Please design the short post that receives one leg of a removable push handle. Heights are from the top of the trolley's side member, which is 30 mm wide and to which the post is welded.

- The handle leg above is 30 mm square and rests on the post at 137 mm.
- A 25 mm square tongue with a 2 mm wall projects down from the leg to 6 mm. It lies against the post's outer side.
- Two M8 bolts cross post and tongue at 22 and 124 mm, from side to side. Each has a sleeve, 14 mm outside and 26 mm long, that starts flush with the post's inner face.

The most that can be pushed or pulled before the trolley tips is 120 N at 824 mm, shared by two legs. Wet, dusty sites; 600 posts a year.

The leg above sets the outside at 30 mm and the tongue needs 25 mm inside. A 30 x 30 x 2 mm stainless box tube has a 26 mm bore, so the tongue has 1 mm of play in all. Welded tube has a bead along its seam inside, for which the tongue leaves no room on the outer wall and only 0.5 mm at front and rear. The seam must therefore be turned to the inner wall, where the whole 1 mm is free, and a bead higher than 0.5 mm filed down before the post is welded on. Then the tongue drops in. The tube is sawn to 137 mm.

The outer wall has 8.5 mm holes for the bolts. The inner wall has 14.25 mm holes, so that each sleeve passes through and reaches the tongue's outer wall. The bolt then squeezes sleeve, tongue and post wall together as a solid stack and does not cave in the tube.

One leg's 60 N at 824 mm makes 49 N m at the weld. Over 1,890 mm³, with the tube's rounded corners counted, that is 26 MPa. The holes are in the side walls, on the neutral axis for a push from behind, and cost little strength. Both are drilled in a jig.

The model, in build123d:

```python
"""Handle stub."""

from collections import namedtuple
from build123d import *

Section = namedtuple("Section", "w h wall")  # box tube; its corner radius is wall + CORNER
Ring = namedtuple("Ring", "bore d length")  # bearing, spacer, sleeve or washer
CrossHole = namedtuple("CrossHole", "face z d across through reamed", defaults=(0, False, False))
CORNER = 0.5
CLEAR = {3: 3.4, 4: 4.5, 5: 5.5, 6: 6.6, 8: 8.5}


def sleeved(face, z, bolt, ring, across=0):
    """A bolt hole in this wall of a tube, and in the other wall the hole for a sleeve that takes the bolt's squeeze."""
    opposite = {"+": "-", "-": "+"}[face[0]] + face[1]
    return [CrossHole(face, z, CLEAR[bolt], across), CrossHole(opposite, z, ring.d + 0.25, across)]


RAIL_TOP = 160
HANDLE_SEAM = 297
UPRIGHT = Section(30, 30, 2)
SPIGOT = Section(25, 25, 2)
HANDLE_STUB_L = HANDLE_SEAM - RAIL_TOP
HANDLE_BOLT_Z = (182, 284)
HANDLE_SLEEVE = Ring(9, 14, UPRIGHT.h - UPRIGHT.wall - SPIGOT.wall)
HANDLE_STUB_HOLES = [hole for z in HANDLE_BOLT_Z for hole in sleeved("+Y", z - RAIL_TOP, 8, HANDLE_SLEEVE)]
TOP_DOWN = (Align.CENTER, Align.CENTER, Align.MAX)
FACES = {"+X": Vector(1, 0, 0), "-X": Vector(-1, 0, 0), "+Y": Vector(0, 1, 0), "-Y": Vector(0, -1, 0)}


def hole_mouth(section, hole):
    """Where a cross hole enters a tube, the face's normal, and the tube's width that way."""
    normal = FACES[hole.face]
    width = section.w if normal.X else section.h
    offset = Vector(0, hole.across, hole.z) if normal.X else Vector(hole.across, 0, hole.z)
    return offset + normal * width / 2, normal, width


section = UPRIGHT
length = HANDLE_STUB_L
holes = HANDLE_STUB_HOLES
start = 0

with BuildPart() as part:
    with BuildSketch(Plane.XY.offset(start)):
        RectangleRounded(section.w, section.h, section.wall + CORNER)
        RectangleRounded(section.w - 2 * section.wall, section.h - 2 * section.wall, CORNER, mode=Mode.SUBTRACT)
    extrude(amount=length)
    for hole in holes:
        mouth, normal, width = hole_mouth(section, hole)
        with Locations(Plane(mouth, z_dir=normal)):
            Cylinder(hole.d / 2, width if hole.through else section.wall + 1, align=TOP_DOWN, mode=Mode.SUBTRACT)

result = part.part
```
